Two driven wheels move a 400 kg shelf robot over dry, dusty concrete at up to 187 rpm. The tyre sits on an aluminium wheel body 135 mm in diameter and 33 mm wide, whose outer face later takes a 7 mm cover disc of nearly the same diameter. The axle must run 82.5 mm above the floor. A fixed splash guard stands 2.5 mm inside the wheel body's inner face.

Each tyre carries about 0.8 kN, with knocks to 2.5 kN on floor steps, and passes up to 54 N m. It must not creep on its wheel. The robot also turns on the spot, which scrubs the tread. 800 tyres are needed each year.

Scrubbing and steady load call for a hard, tough tread, so the tyre is polyurethane rubber of 93 Shore A. It is moulded straight onto the wheel body and bonds to it. At 54 N m the bond sees 54 / 0.0675 = 800 N over π × 135 × 33 mm², about 0.06 MPa, so neither grooves nor keys are needed against creep.

The axle's height sets the outside diameter at 165 mm, which leaves a 15 mm layer. It covers wheel body and disc, 40 mm in all, and no more, because the splash guard is only 2.5 mm away.

Both outer edges have a 4 mm radius. They ride over small steps and are less likely to chip when the robot turns on the spot, and a flat tread of 32 mm remains between them. The surface is plain: on a dry floor there is no water to lead away.

The part in build123d (millimetres):

```python
"""Tyre, about the axle as z. Lengths count from the middle of the robot: the wheel body's inner face lies at z = 230, the disc's outer face at z = 270."""

from build123d import *

HALF_WIDTH = 270
WHEEL_D = 165
WHEEL_W = 40
DISC_D = 135
AXLE_Z = WHEEL_D / 2


def shape(points, radius=0):
    """A polygon; a point's third number, or else radius, rounds that corner."""
    with BuildSketch() as s:
        with BuildLine():
            Polyline(*[p[:2] for p in points], close=True)
        make_face()
        for p in points:
            if r := p[2] if len(p) > 2 else radius:
                fillet(s.vertices().sort_by_distance((p[0], p[1], 0))[0], r)
    face = s.sketch.face()
    return Sketch([face if face.normal_at().Z > 0 else -face])


def turned(profile, mode=Mode.ADD):
    """A profile of (radius, z) points, revolved about z."""
    revolve(Plane.XZ * shape(profile), Axis.Z, mode=mode)


HUB_IN = HALF_WIDTH - WHEEL_W

with BuildPart() as p:
    turned([(DISC_D / 2, HUB_IN), (AXLE_Z, HUB_IN, 4), (AXLE_Z, HALF_WIDTH, 4), (DISC_D / 2, HALF_WIDTH)])

result = p.part
```
